The shaft of this drone motor turns with the rotor and carries the propeller. Measure heights in mm from the underside of the lower bearing.

Two ball bearings with 6 mm bores sit at 0 to 4 and 6.8 to 10.8. A rubber ring, 6 x 1, lies on the upper one and has to be squeezed to about 0.75 to preload both. The rotor's aluminium cap has a 6 mm bore from 12.25 to 18.5 and must sit tight. The propeller rests on the cap's top; it has a 5.05 bore and is 7 high, under an M5 lock nut 6.8 high.

The propeller lifts with up to 25 N, and the lower bearing must hold the rotor down against it. Torque of up to 0.33 N m goes from cap to propeller by friction and grooves. Top speed is 21,500 rpm, and 8,000 are needed each year. Keep it light.

Bearing and cap seats need close diameters that don't wear, so the shaft is turned from 420 stainless steel, hardened, and ground on both seats. The journal is 5.99 mm, to slide into the bearings. The cap's seat is 6.025 mm, a press fit.

Between them a collar, 7.8 mm across and 0.7 mm thick, does two jobs: its top stops the cap, and its underside leaves the rubber ring 0.75 mm.

Above the cap's seat the shaft steps down to 5 mm for the propeller and its M5 thread. The step ends 0.2 mm below the cap's top, so the propeller rests on the cap and not on the shaft. The end stands 1.7 mm out of the nut.

The lower end is flush with the bearing and tapped M3 for 5.5 mm, for a screw and washer that pull on the bearing's inner ring. A bore runs right through, drilled 2.5 mm for the lowest 18 mm and 2.4 mm above, and saves about 1.2 g. Under the M5 thread some 9 mm² remain, so 25 N adds only 3 MPa.

The model, in FreeCAD:

```python
"""Motor shaft. Here z = 0 lies 1 mm below the underside of the lower bearing."""

import FreeCAD as App
import Part
from FreeCAD import Vector

M3_CORE = 2.5
BEARING_BORE = 6
BEARING_W = 4
Z_LOW_BEARING = 1
Z_HIGH_BEARING = 7.8
PRELOAD_GAP = 0.75
Z_JOURNAL = Z_HIGH_BEARING + BEARING_W + PRELOAD_GAP
LEAD_IN = 0.3
COLLAR_T = 0.7
Z_SEAT = 19.5
JOURNAL_PLAY = 0.01
CAP_PRESS = 0.025
COLLAR_D = 7.8
PROP_SHAFT_D = 5
Z_SHAFT_END = 35
Z_SHAFT_FOOT = Z_LOW_BEARING
SHAFT_HOLLOW_D = 2.4  # the shaft is hollow from end to end
SHAFT_THREAD = 5.5
SHAFT_DRILL = 18


def turned(profile):
    """A round piece from its half section (radius, z), revolved about Z."""
    points = [Vector(r, 0, z) for r, z in profile]
    face = Part.Face(Part.makePolygon(points + points[:1]))
    return face.revolve(Vector(0, 0, 0), Vector(0, 0, 1), 360)


Z_COLLAR, Z_SHAFT_STEP = Z_JOURNAL + COLLAR_T, Z_SEAT - 0.2
JOURNAL_D, CAP_FIT_D = BEARING_BORE - JOURNAL_PLAY, BEARING_BORE + CAP_PRESS
SHAFT_NOSE = [(PROP_SHAFT_D / 2, Z_SHAFT_STEP), (PROP_SHAFT_D / 2, Z_SHAFT_END - 0.5), (PROP_SHAFT_D / 2 - 0.5, Z_SHAFT_END)]

journal, fit = JOURNAL_D / 2, CAP_FIT_D / 2
shaft = turned([(0, Z_SHAFT_FOOT), (journal - LEAD_IN, Z_SHAFT_FOOT), (journal, Z_SHAFT_FOOT + LEAD_IN), (journal, Z_JOURNAL), (COLLAR_D / 2, Z_JOURNAL),
                (COLLAR_D / 2, Z_COLLAR), (fit, Z_COLLAR), (fit, Z_SHAFT_STEP - 0.5), *SHAFT_NOSE, (0, Z_SHAFT_END)])
foot = Vector(0, 0, Z_SHAFT_FOOT)
shaft = shaft.cut(Part.makeCylinder(M3_CORE / 2, SHAFT_DRILL, foot))
shaft = shaft.cut(Part.makeCylinder(3 / 2, SHAFT_THREAD, foot))
shaft = shaft.cut(Part.makeCylinder(SHAFT_HOLLOW_D / 2, Z_SHAFT_END + 1))

result = shaft.removeSplitter()
Part.show(result)
```
